Where a module cage passes through a switch's front panel, its roof and both sides must be grounded to the cut-out's edge. The cage is 14.5 wide and 9.45 high, with 0.5 corner radii, and carries 0.5 pips, 0.05 high, 0.7 behind the mouth at a pitch of 2.4, six on the roof and four on each side, centred on each face. The panel lies 3 to 4.5 behind the mouth, 0.30 off the roof and 0.375 off the sides, and slides on from the front; the cage's side features begin 8.7 behind the mouth, and under the floor another spring takes the middle 12.9. It works at -40 to 85 °C, and 200,000 are needed a year.

The panel has to slide over the contacts and then keep them pressed, so I use bows that start and end flat on the cage. They stand 0.81 high when free, which leaves 0.44 of squeeze at the sides and 0.51 at the roof. Over a 5 mm span that calls for thin foil, and even 0.05 phosphor bronze yields. The welds keep the front foot from turning while the rear one is free, so the elastic sum at the front foot is 10.3 x 110,000 x 0.05 x 0.44 / 5², about 1,000 MPa, and spring temper yields at some 600 to 700. The side fingers therefore take a set when the panel first goes on, and the roof's a larger one. At 600 MPa they still spring back 600 x 5² / (10.3 x 110,000 x 0.05), about 0.26, so they stand lower afterwards but keep pressing.

The foil is bought plated with tin over nickel and stamped in a progressive die. Slots 0.7 wide part six fingers on top and four a side. They are closed at both ends, so none of these fingers has a loose tip. The front band has a 0.6 hole for each pip, where it is spot welded; the rear edge stays free to slide as the bows flatten. A narrow finger stands in each upper corner, and the band's ends turn under the floor and stop 0.05 short of the other spring.

The model, in CadQuery:

```python
"""EMI collar."""

from math import radians, tan
import cadquery as cq

T, BEND_R = 0.25, 0.25
PORT_W = 14
PORT_H = 8.95
HALF_W, HEIGHT, FOLD = PORT_W / 2 + T, PORT_H + 2 * T, BEND_R + T
FLAT_W, FLAT_H = 2 * (HALF_W - FOLD), HEIGHT - 2 * FOLD
NEAR, FAR = -1, 1
FOIL, FOIL_R = 0.05, 0.2  # bought plated with tin over nickel
BAND, FINGER_L, FINGER_PITCH, TOP_FINGERS, SIDE_FINGERS = 0.9, 6.55, 2.4, 6, 4
BOW_X, CORNER_FINGER_W, FLOOR_SPRING_W = (1.25, 6.25), 0.5, 12.9
BOW = (28, 4.25)
CORNER_BOW = (12, 4.25)
SLOT_W = 0.7
SLOT_R = 0.3
SLOT_INSET = 0.2
PIP_X = 0.7
PIP_HOLE = 0.6


def spaced(pitch, count):
    return [pitch * (i - (count - 1) / 2) for i in range(count)]


def outline(workplane, corners):
    """A closed wire from its corners (u, v, radius)."""
    points = [cq.Vector(u, v) for u, v, _ in corners]
    rounds = []
    for before, p, after, (*_, r) in zip(points[-1:] + points, points, points[1:] + points[:1], corners):
        a, b = (p - before).normalized(), (after - p).normalized()
        reach = r * tan(a.getAngle(b) / 2)
        rounds.append((p - a * reach, p + b * reach, r))
    wire = workplane.moveTo(rounds[-1][1].x, rounds[-1][1].y)
    for start, end, r in rounds:
        wire = wire.lineTo(start.x, start.y)
        if r > 0:
            wire = wire.tangentArcPoint((end.x, end.y), relative=False)
    return wire.close()


def bent(workplane, path, width, radii, thickness=FOIL):
    """Bent sheet whose middle follows the path, with an inside radius at each corner."""
    points = [cq.Vector(*p) for p in path]
    ways = [(b - a).normalized() for a, b in zip(points, points[1:])]
    left, right = [], []
    for p, a, b, r in zip(points, ways[:1] + ways, ways + ways[-1:], [0, *radii, 0]):
        mitre = cq.Vector(-a.y - b.y, a.x + b.x) * (thickness / 2 / (1 + a.dot(b)))
        for skin, hand in ((left, 1), (right, -1)):
            corner = p + mitre * hand
            # Only a real corner is rounded, the ends stay square
            outside = r > 0 and a.cross(b).z * hand < 0
            skin.append((corner.x, corner.y, r + thickness * outside))
    return outline(workplane, right + left[::-1]).extrude(width)


def placed(part, plane):
    return cq.Workplane(obj=part.val().moved(cq.Location(plane)))


ROOF = cq.Plane((0, 0, HEIGHT), (1, 0, 0), (0, 0, 1))
SIDES = [cq.Plane((0, side * HALF_W, HEIGHT / 2), (1, 0, 0), (0, side, 0)) for side in (NEAR, FAR)]
PANELS = [(ROOF, FLAT_W, TOP_FINGERS)] + [(face, FLAT_H, SIDE_FINGERS) for face in SIDES]


def arch(slope, inset=0):
    """The path of a bow from foot to foot, or from and to a point this far up each slope."""
    (x0, x1), rise = BOW_X, tan(radians(slope))
    return [(x0 + inset, FOIL / 2 + inset * rise), ((x0 + x1) / 2, FOIL / 2 + (x1 - x0) / 2 * rise), (x1 - inset, FOIL / 2 + inset * rise)]


def bow(width, slope, radius, start=0):
    """Foil that lies on z = 0 at both ends and arches between them."""
    path = [(start, FOIL / 2), *arch(slope), (FINGER_L, FOIL / 2)]
    return bent(cq.Workplane("XZ", origin=(0, width / 2, 0)), path, width, [FOIL_R, radius, FOIL_R])


def finger_slot(slope, radius):
    path = arch(slope, SLOT_INSET)
    slot = bent(cq.Workplane("XZ", origin=(0, SLOT_W / 2, 0)), path, SLOT_W, [radius - FOIL], 3 * FOIL)
    # The short edges at the two ends of the strip
    return slot.edges().filter(lambda e: abs(e.Length() - 3 * FOIL) < 1e-3).fillet(SLOT_R)


def fingers(width, curve, slots, pips):
    """A bow slotted into fingers, with holes for the pips in its front band."""
    comb = bow(width, *curve)
    slot = finger_slot(*curve)
    for v in slots:
        comb = comb.cut(slot.translate((0, v, 0)))
    holes = (
        cq.Workplane("XY", origin=(0, 0, -FOIL))
        .pushPoints([(PIP_X, v) for v in pips])
        .circle(PIP_HOLE / 2)
        .extrude(3 * FOIL)
    )
    return comb.cut(holes)


cut = tan(radians(45 / 2))
reach, neck = (FOLD + FOIL / 2) * cut, 2 * (FOLD - FOIL_R) * cut
half = [(HALF_W + FOIL / 2, HEIGHT - FOLD), (HALF_W + FOIL / 2, HEIGHT - FOLD + reach),
        (FLAT_W / 2 + reach, HEIGHT + FOIL / 2), (FLAT_W / 2, HEIGHT + FOIL / 2)]
lip = [(HALF_W + FOIL / 2, FOLD), (HALF_W + FOIL / 2, -FOIL / 2), (FLOOR_SPRING_W / 2 + FOIL, -FOIL / 2)]

collar = cq.Workplane("XY")
for face, width, count in PANELS:
    comb = fingers(width, BOW, spaced(FINGER_PITCH, count - 1), spaced(FINGER_PITCH, count))
    collar = collar.union(placed(comb, face))
# The band turns each upper corner in two folds, with a narrow finger between them, and ends under the floor
for side in (NEAR, FAR):
    collar = collar.union(bent(cq.Workplane("YZ"), [(side * y, z) for y, z in half], BAND, [FOIL_R] * 2))
    collar = collar.union(bent(cq.Workplane("YZ"), [(side * y, z) for y, z in lip], BAND, [FOIL_R]))
    fold = cq.Plane((0, side * FLAT_W / 2, HEIGHT - FOLD), (1, 0, 0), (0, side, 1))
    corner = cq.Plane(fold.toWorldCoords((0, 0, FOLD)), fold.xDir, fold.zDir)
    collar = collar.union(placed(bow(neck, *CORNER_BOW), corner))
    collar = collar.union(placed(bow(CORNER_FINGER_W, *CORNER_BOW, BAND + 2 * FOIL), corner))

result = collar
```
